A gantry is driven by a pinion along a hardened rack, and this part gives one length of rack a true seat on a welded bed. We need 600 a year.

Measure from the rack's pitch line, its underside and its mid-length. The rack is 1,680 long and 24 high, and its back is 22 behind the pitch line. It has thirteen M6 screw holes at 125 pitch and, for 6 mm pins, two pilot holes of 5.7 at ±812.5, all 14 behind the pitch line. The screw heads bear 17 above the underside, and the screws are 30 long. The pinion's tips reach 2 behind the pitch line.

Below is the top of a steel tube with a 10 mm wall, 30 under the rack; welding leaves it some millimetres out of true. Other fittings begin 50 behind the pitch line. The pinion pushes 2,700 N along the rack at peak and about 1,040 N against its back. Two lengths butt end to end.

Since the tube is not true, the seat has to be cut after welding. A flat bar of S235 is welded on with stock to spare, the bed is stress-relieved, and the bar is milled in place.

The finished bar is 1,680 long and 30 wide. Its seat is 20 wide and lies 30 above the tube. Behind it stands a shoulder 3 high and 10 wide, at 22 from the pitch line. The pinion pushes the rack against this shoulder, which also sets it straight. The front edge stops 2 behind the pitch line, where the pinion's tips end.

The thirteen M6 threads go 16 deep, so the screws engage 13 mm and the holes end well inside the bar. At roughly 9 kN preload and 0.15 friction they hold 17.5 kN against the 2,700 N. Two 6 mm dowel holes are reamed through the rack once it is screwed down, so they cannot miss each other.

CAD program (FreeCAD, mm):

```python
"""Rack bar."""

import FreeCAD as App
import Part
from FreeCAD import Vector

SHOULDER = 3  # each rail and rack is pushed against a shoulder that is milled with its seat
RACK_BAR = ((2, 32), 30)
MODULE = 2
RACK, RACK_L, RACK_HOLES, RACK_HOLE_PITCH, RACK_HOLE_Y = 24, 1680, 13, 125, 14
UP = Vector(0, 0, 1)
THREAD_PITCH = {3: 0.5, 4: 0.7, 5: 0.8, 6: 1, 8: 1.25, 10: 1.5, 12: 1, 14: 1, 16: 1.5, 22: 1.5, 24: 3}
TIGHT = {6: 5.98, 8: 7.98}


def seats(way, xs, ys, zs):
    """A grid of places that look along way."""
    xs, ys, zs = (v if isinstance(v, (list, tuple)) else [v] for v in (xs, ys, zs))
    return [(Vector(x, y, z), way) for x in xs for y in ys for z in zs]


def pair(half, *middles):
    return [middle + way * half for middle in middles or [0] for way in (-1, 1)]


def row(count, pitch, middle=0):
    return [middle + (k - (count - 1) / 2) * pitch for k in range(count)]


X_RACK_SEATS = seats(UP, row(RACK_HOLES, RACK_HOLE_PITCH), RACK_HOLE_Y, RACK - 7)
RACK_DOWELS = seats(UP, pair(RACK_HOLES * RACK_HOLE_PITCH / 2), RACK_HOLE_Y, RACK)


def block(xs, ys, zs):
    corner = Vector(min(xs), min(ys), min(zs))
    return Part.makeBox(abs(xs[1] - xs[0]), abs(ys[1] - ys[0]), abs(zs[1] - zs[0]), corner)


def drill(shape, places, d, depth):
    return shape.cut([Part.makeCylinder(d / 2, depth, point, way * -1) for point, way in places])


def tap(shape, places, thread, depth, blind=False):
    """Depth counts from the screw's seat; a blind hole is drilled three pitches further."""
    shape = drill(shape, places, thread, depth)
    if blind:
        shape = drill(shape, places, round(thread - THREAD_PITCH[thread], 1), depth + 3 * THREAD_PITCH[thread])
    return shape


def way_bar(size, length, shoulder):
    """Seat and shoulder are milled on the welded and stress-relieved bed. Two lengths make a side"""
    edges, height = size
    bar = block(pair(length / 2), edges, (-height, SHOULDER))
    return bar.cut(block(pair(length / 2), (edges[0], shoulder), (0, SHOULDER)))


part = way_bar(RACK_BAR, RACK_L, RACK - MODULE)
part = tap(part, X_RACK_SEATS, 6, 33, blind=True)
part = drill(part, RACK_DOWELS, TIGHT[6], RACK + 16)

result = part
Part.show(result)
```
